This part closes the far end of a linear slide and is the face that people see and touch. Heights are from the mounting face, sides from the centreline.
- It lies on one flat end, made up of a base 120 wide and 34 high and a bearing block. A cover over them ends 0.3 mm short of that end. The part should match the outline of base and cover: above the base, 100 wide with an R170 crown, 70 high at the middle.
- M5 threads, 10.5 deep, lie 25 to each side: at 7.5 high in the base and at 29 high in the block.
- The cover has two 4.1 mm holes, 10 deep, 22 to each side and 64.5 high. It must be carried there, yet stay free to slide lengthwise.
- If the carriage hits its far stop, the block may push outward with 2.6 kN, which has to reach the base.
- No screw head may stand out.
- Quantity: 600 a year.

I mill it from 8 mm 6061-T6 plate, since the outline, a curved face and a rounded rim all come from the same machine.

Four M5 x 12 screws sit in counterbores 5 deep. That hides the heads, leaves 3 mm under them and puts 9 mm of screw into the threads. In the stop case the two lower screws carry at least 1.3 kN each. Around an 8.5 mm head, 3 mm of metal gives 80 mm² and 16 MPa in shear. The block pushes above these screws, so leverage adds to that, which needs a test.

Two 4 x 12 pins, pressed in 3.5 mm, stand out by 8.5 mm. They cross the 0.3 mm gap, reach 8.2 mm into the cover's holes and let it slide.

The outer face curves back by 3.5 mm from 37 high to the top. It starts above the upper screws, so their seats stay flat. At the pins 5.6 mm is left, enough for a blind hole 4.1 deep. The rim is rounded to R1.5 for hands.

The part in build123d (millimetres):

```python
"""End plate."""

import math
from build123d import *

CLEARANCE = {3: 3.4, 4: 4.5, 5: 5.5}
DRILL_POINT = 140
DOWEL_D = 4
DOWEL_PRESS = 3.97
DOWEL_LEAD_IN = 0.3
FAR = (1, 0, 0)
NEAR = (-1, 0, 0)
SIDES = (-1, 1)
BODY_W = 120
AXIS_Z = 40
WALL_Z = 34
COVER_W = 100
CROWN_R = 170
COVER_EDGE_R = 5
BAND_Y, BAND_RAMP, BAND_H = 32.5, 1.3, 1
CROWN_Z = 70
PORT_Y = 22
PORT_Z = 64.5
PORTS = [(s * PORT_Y, PORT_Z) for s in SIDES]
END_T, END_SHOULDER_R, END_RIM_R, END_LEAN = 8, 5, 1.5, 3.5
END_NECK_R = 2
END_FOOT_R, END_CURVE_Z, END_PIN_DEPTH = 2, 37, 3.5
END_CURVE_R = ((CROWN_Z - END_CURVE_Z) ** 2 + END_LEAN**2) / (2 * END_LEAN)
TIE_Y, END_SINK_D = 25, 10.5
TIE_RISE = 11
END_LOW_Z = 7.5
END_SINK = 5
END_LOW = [(s * TIE_Y, END_LOW_Z) for s in SIDES]
END_HIGH = [(s * TIE_Y, AXIS_Z - TIE_RISE) for s in SIDES]
HANGING = (Align.CENTER, Align.CENTER, Align.MAX)


def facing(point, out):
    """A place on a face, with z pointing out of it."""
    return Plane(point, z_dir=out).location


def at_x(x, spots):
    return [(x, y, z) for y, z in spots]


def point_length(d):
    return d / 2 / math.tan(math.radians(DRILL_POINT / 2))


def holes(points, out, d, depth, pointed=False, lead_in=0, above=0):
    """Round holes into the face that looks along out; above also clears what stands over that face."""
    with Locations(*(facing(p, out) for p in points)):
        with Locations((0, 0, above)):
            Cylinder(d / 2, depth + above, align=HANGING, mode=Mode.SUBTRACT)
        if pointed:
            with Locations((0, 0, -depth)):
                Cone(0, d / 2, point_length(d), align=HANGING, mode=Mode.SUBTRACT)
        if lead_in:
            Cone(d / 2, d / 2 + lead_in, lead_in, align=HANGING, mode=Mode.SUBTRACT)


def round_corners(sketch, corners):
    """Rounds the corners (u, v, radius) of a sketch, and their mirror images."""
    for u, v, radius in corners:
        fillet([c for c in sketch.vertices() if abs(abs(c.X) - u) < 1e-3 and abs(c.Y - v) < 1e-3], radius)


def crown_outline(inset, bottom):
    """The cover's outside from the height bottom up, moved in by inset."""
    centre, edge_r = CROWN_Z - CROWN_R, COVER_EDGE_R - inset
    band_r, side_r = CROWN_R - inset, CROWN_R - BAND_H - inset
    band_y, edge_y = BAND_Y - inset / 2, COVER_W / 2 - inset

    def on(radius, y):
        return (y, centre + math.sqrt(radius**2 - y**2))

    with BuildSketch() as outline:
        with BuildLine():
            band = RadiusArc(on(band_r, -band_y), on(band_r, band_y), band_r)
            for s in SIDES:
                ramp = Line(band @ (s > 0), on(side_r, s * (band_y + BAND_RAMP)))
                side = RadiusArc(ramp @ 1, on(side_r, s * edge_y), s * side_r)
                Line(side @ 1, (s * edge_y, bottom))
            Line((-edge_y, bottom), (edge_y, bottom))
        make_face()
        round_corners(outline, [(*on(side_r, edge_y), edge_r)])
    return outline.sketch


def end_plate_outline():
    head = crown_outline(0, 0)
    with BuildSketch() as outline:
        add(head)
        Rectangle(BODY_W, WALL_Z, align=(Align.CENTER, Align.MIN))
        round_corners(outline, [(BODY_W / 2, WALL_Z, END_SHOULDER_R), (COVER_W / 2, WALL_Z, END_NECK_R), (BODY_W / 2, 0, END_FOOT_R)])
    return outline.sketch


outline = Plane.YZ * end_plate_outline()
with BuildPart() as plate:
    extrude(outline, END_T, FAR)
    with BuildSketch(Plane.XZ):  # the face curves back toward the top
        with BuildLine():
            curve = RadiusArc((END_T, END_CURVE_Z), (END_T - END_LEAN, CROWN_Z), -END_CURVE_R)
            Polyline(curve @ 1, (END_T - END_LEAN - 0.2, CROWN_Z + 1), (END_T + 1, CROWN_Z + 1), (END_T + 1, END_CURVE_Z), curve @ 0)
        make_face()
    extrude(amount=BODY_W, both=True, mode=Mode.SUBTRACT)
    rim = [e for e in plate.edges() if e.bounding_box().min.X > 1 and not (e.length > COVER_W / 2 and abs(e.center().Z - END_CURVE_Z) < 0.01)]
    fillet(rim, END_RIM_R)
    holes(at_x(END_T, END_LOW + END_HIGH), FAR, CLEARANCE[5], END_T)
    holes(at_x(END_T, END_LOW + END_HIGH), FAR, END_SINK_D, END_SINK)
    holes(at_x(0, PORTS), NEAR, DOWEL_D - 0.2, END_PIN_DEPTH + 0.6)
    holes(at_x(0, PORTS), NEAR, DOWEL_PRESS, END_PIN_DEPTH, lead_in=DOWEL_LEAD_IN)

result = plate.part
```
